Two uprights hold a waiter robot's shoulder beam above its waist. From the beam the arms hang down and reach forward to the trays, so the uprights feel all that the trays carry.

Each one stands on a flat steel foot and meets the underside of the beam 331 mm higher. The beam is a steel tube 40 mm deep from front to back and 20 mm high. The uprights' centres are 55 mm to either side of the body's axis, in line with the beam's. A flat rear side is needed, because studs for the back cover are welded to it.

Food and tray frame together weigh 138 N and act 333 mm ahead of the uprights. What matters is that the trays stay level as they are loaded. We build 600 of these a year.

Each upright bends under 138 × 333 / 2 = 23 N m, the same over its whole length. Any lean at its top is carried forward to the trays, so I choose the section for stiffness.

Rectangular steel tube of 20 × 40 × 2 mm, with the 40 mm from front to back, leans by ML/EI = 0.0008 rad. At the trays that is a drop of about 0.3 mm. A 20 mm square tube of the same wall would give about 1.5 mm. The stress is only 10 MPa, so a thicker wall would add weight for nothing.

The depth also equals the beam's, so the welds run along matching edges, and the flat rear face takes the cover's studs. The part is sawn square at both ends to 331 mm from S235 stock, with no further work before welding.

The model, in OpenSCAD:

```openscad
// Upright.

$fn = 96;

WAIST_Z = 880;
TUBE = 20;
TUBE_WALL = 2;
FRAME_T = 6;
WAIST_TOP = WAIST_Z - 2;
FRAME_DEPTH = 40;
SHOULDER_Z = 1225;
UPRIGHT_L = SHOULDER_Z - TUBE / 2 - WAIST_TOP - FRAME_T;
length = UPRIGHT_L;
width = TUBE;
height = FRAME_DEPTH;
wall = TUBE_WALL;

module rounded_rectangle(x, y, r) {
    offset(r = r)
        square([x - 2 * r, y - 2 * r], center = true);
}

linear_extrude(height = length)
    difference() {
        rounded_rectangle(width, height, wall + 0.5);
        rounded_rectangle(width - 2 * wall, height - 2 * wall, 0.5);
    }
```
